A plastic roller at the end of a narrow food conveyor turns on this fixed part. The roller is 223 mm long, with a 12.2 mm bore. It sits between two sheet flanges, 3 mm thick, whose inner faces are 226 mm apart. Each flange has a slot for an M6 bolt, along which the roller is moved to tighten the belt and then clamped. Outside each flange the bolt also passes a 14 mm block, and it is 30 mm long. The drive can pull the belt with 115 N, so the roller takes about 230 N from both runs. Everything is hosed daily. Two conveyors on each of 40 machines need 80 a year.

The roller turns and the axle stands, so a plain 12 mm bar of stainless 304 is enough, sawn to length and tapped at both ends. It needs no shoulders or grooves.

Its length is 226 mm, the distance between the flanges. The bolts then pull the flanges against its ends: the bar is clamped at any place along the slots, and spaces the flanges.

Of each 30 mm bolt, 14 + 3 mm go through block and flange, and 13 mm reach the bar. The M6 thread is 15 mm deep, so the bolt clamps before it bottoms.

Taken as a bar resting on its ends, 230 N spread along it gives 230 × 226 / 8 = 6,500 Nmm on 170 mm³, or 38 MPa. With 0.2 mm of play the roller turns freely on it.

The model, in build123d:

```python
"""Lane axle."""

from build123d import *

LANE_IN = 113
LANE_AXLE_D = 12
PITCH = {3: 0.5, 4: 0.7, 5: 0.8, 6: 1, 8: 1.25, 10: 1.5, 12: 1.75, 16: 1.5, 17: 1, 22: 1.5, 23: 1, 24: 3}
DOWN = (Align.CENTER, Align.CENTER, Align.MAX)
X, Y, Z = Vector(1, 0, 0), Vector(0, 1, 0), Vector(0, 0, 1)


def at(origin, z=Z, x=None):
    """The place whose Z axis points along z."""
    z = Vector(z).normalized()
    return Plane(origin, x or (X if abs(z.X) < 0.9 else Y), z).location


def drill(d, depth):
    """A hole down from each current place."""
    Cylinder(d / 2, depth, align=DOWN, mode=Mode.SUBTRACT)


def tap(d, depth):
    """A blind tapped hole down from each current place, drilled three pitches deeper."""
    drill(d, depth)
    drill(d - PITCH[d], depth + 3 * PITCH[d])


d = LANE_AXLE_D
length = 2 * LANE_IN
thread = 6
depth = 15

with BuildPart() as piece:
    Cylinder(d / 2, length)
    with Locations(Pos(0, 0, length / 2), at((0, 0, -length / 2), -Z)):
        tap(thread, depth)

result = piece.part
```
